Knuckle at a robot finger's middle joint. It belongs to the outer link and turns against the inner one through 90°. From the pivot, z points to the fingertip and y to the gripping side.
- It sits between two steel arms, 11.2 mm apart inside. A 6.03 mm bush is pressed through arms and knuckle.
- Its own bone ends in a flat face at z = 6.5.
- The inner bone is hollowed to 7.3 mm radius round the pivot. Its back ends at z = -6.5, where the joint must stop when straight.
- Both bones' backs lie at y = -7.5. A 1 mm elastic strip runs over them and bends round the knuckle as the finger closes.
- A 0.7 mm cord in the middle plane pulls with up to 91 N and must pass the pivot at 5.35 mm.
- No lubrication. Yearly need: 60.

Cord and strip both rub on this piece without grease, so I mill it from acetal. At 60 a year a mould wouldn't pay.

It is 10.9 mm wide, 0.15 mm clear of each arm, and its 7 mm drum turns in the bone's 7.3 mm hollow. A flat at z = 6.5 lies on its own bone, so with the pressed bush it can't rotate on the link.

The cord runs in a groove 2.2 mm wide with a 5 mm floor radius, which puts its centre at 5.35 mm. That leaves 2 mm of wall over the bush's bore. The cord's pressure is about 91 / (5.35 × 0.7) = 24 MPa, which acetal bears.

The flat back ends at z = -6.5 as the stop. Only a land 1 mm wide near its outer edge bears; the rest falls away at 20°, so it can't wedge. The edge is rounded by 1 mm, because the strip bends there.

The model, in CadQuery:

```python
"""Middle knuckle. Its flat lies on the end of the middle bone, and the bush ties it to that bone's arms."""

import math
import cadquery as cq

BACK = 7.5
CREST = 11
DRUM_R = 7
MIDDLE_START = 6.5
LONG_LIP = 6.5
STOP_LAND, STOP_RELIEF = 2, 20  # a stop bears near its outer edge only, where it can't wedge; the rest falls away by these degrees
STOP_EDGE = 1  # the band bends round this radius
INNER_ARM = 5.6
SIDE_PLAY = 0.15
BUSH_D = 6
KNUCKLE_W = 2 * (INNER_ARM - SIDE_PLAY)
SLOT_W = 2.2
GROOVE_R = 5
GROOVE_FALL = 30

# The flat back of a knuckle, whose end the neighbouring bone meets at straight.
inner = BACK - STOP_LAND
stop_block = (
    cq.Workplane("YZ")
    .moveTo(0, MIDDLE_START)
    .lineTo(-BACK, MIDDLE_START)
    .lineTo(-BACK, -LONG_LIP + STOP_EDGE)
    .tangentArcPoint((-BACK + STOP_EDGE, -LONG_LIP), relative=False)
    .lineTo(-inner, -LONG_LIP)
    .lineTo(0, -LONG_LIP + inner * math.tan(math.radians(STOP_RELIEF)))
    .close()
    .extrude(KNUCKLE_W / 2, both=True)
)

crest = (
    cq.Workplane("XY")
    .workplane(offset=MIDDLE_START)
    .rect(2 * CREST, 2 * CREST)
    .extrude(CREST - MIDDLE_START)
)

# the tendon's groove
fall = math.radians(GROOVE_FALL)
foot = GROOVE_R / math.sin(fall)
bend_y, bend_z = GROOVE_R * math.cos(fall), GROOVE_R * math.sin(fall)
groove = (
    cq.Workplane("YZ")
    .moveTo(0, -foot)
    .lineTo(bend_y, -bend_z)
    .threePointArc((GROOVE_R, 0), (bend_y, bend_z))
    .lineTo(0, foot)
    .lineTo(CREST, foot)
    .lineTo(CREST, -foot)
    .close()
    .extrude(SLOT_W / 2, both=True)
)

knuckle = (
    cq.Workplane("YZ")
    .circle(DRUM_R)
    .extrude(KNUCKLE_W / 2, both=True)
    .union(stop_block)
    .cut(crest)
    .faces(">X")
    .workplane(origin=(0, 0, 0))
    .cskHole(BUSH_D, BUSH_D + 2 * 0.3, 90)
    .cut(groove)
)

result = knuckle
```
